Two swivel castors hold up one end of a hand truck when it is laid flat as a cart. This part carries them, 20,000 a year. It is fixed across the lower ends of two upright 30 mm socket tubes, which end in one plane with their axes 157 mm each side of the truck's centre line. The castors sit 102 mm each side of the centre line and swivel freely, with their wheels 24 mm off the stems. Each has an M10 stem 17 mm long and takes a flange nut 10 mm high. A full load near mid-deck puts 484 N on each castor; the castors themselves are rated at 80 kg. The handle's legs, 26 mm tubes, drop into the sockets and rest on this part. Rain falls into the open sockets.

Each stem stands 55 mm inboard of its socket. Swung towards the middle, the wheel pushes up 24 mm further in, so the bending reaches 484 x 0.079 = 38.2 N m. A flat S355 strip of 40 x 5 mm would have 121 mm³ left at a stem hole, which gives 316 MPa.

The same sum reaches yield at about 55 kg on a castor, well under its 80 kg rating. A full load only some 50 mm past mid-deck is enough, so that strip would be too weak: it should take whatever its castors take. At 80 kg, or 785 N, the bending is 62.0 N m. The strip is therefore 45 x 6 mm of the same steel, still a plain flat stamping with no ribs. That has 204 mm³ at a stem hole, which gives 304 MPa. It yields at about 93 kg on a castor. A full load right over this end or a hard kerb strike can still pass that and bend the strip, but it overloads the castors too.

The 6 mm thickness leaves 11 mm of stem, enough for the 10 mm nut and 1 mm beyond it. The stem holes are 11 mm.

The strip is 360 mm long, so it passes each socket by 8 mm at the ends and 7.5 mm at the sides, which gives a ledge for the weld all round. Under each socket a 6 mm hole lets the rain out, and the leg's rim still rests on solid plate around it. The corners are rounded to 5 mm.

CAD program (FreeCAD, mm):

```python
"""Castor carrier."""

import FreeCAD as App
import Part
from FreeCAD import Vector

HANDLE_W = 340
HANDLE_D = 26
LEG_Y = (HANDLE_W - HANDLE_D) / 2  # from the centre line to each socket's axis
CARRIER_L, CARRIER_W, CARRIER_R, CARRIER_HOLE = 360, 45, 5, 11
CARRIER_T = 6  # at this width, takes the castors' full 80 kg
DRAIN_D = 6  # under each socket
CASTOR_Y = 102

carrier = Part.makeBox(
    CARRIER_W, CARRIER_L, CARRIER_T, Vector(-CARRIER_W / 2, -CARRIER_L / 2, 0)
)
upright = [
    e for e in carrier.Edges
    if abs(e.Vertexes[0].Z - e.Vertexes[1].Z) > CARRIER_T / 2
]
carrier = carrier.makeFillet(CARRIER_R, upright)

holes = []
for y, d in (
    (-CASTOR_Y, CARRIER_HOLE),
    (CASTOR_Y, CARRIER_HOLE),
    (-LEG_Y, DRAIN_D),
    (LEG_Y, DRAIN_D),
):
    holes.append(Part.makeCylinder(d / 2, CARRIER_T + 2, Vector(0, y, -1)))
carrier = carrier.cut(holes)

result = carrier
Part.show(result)
```
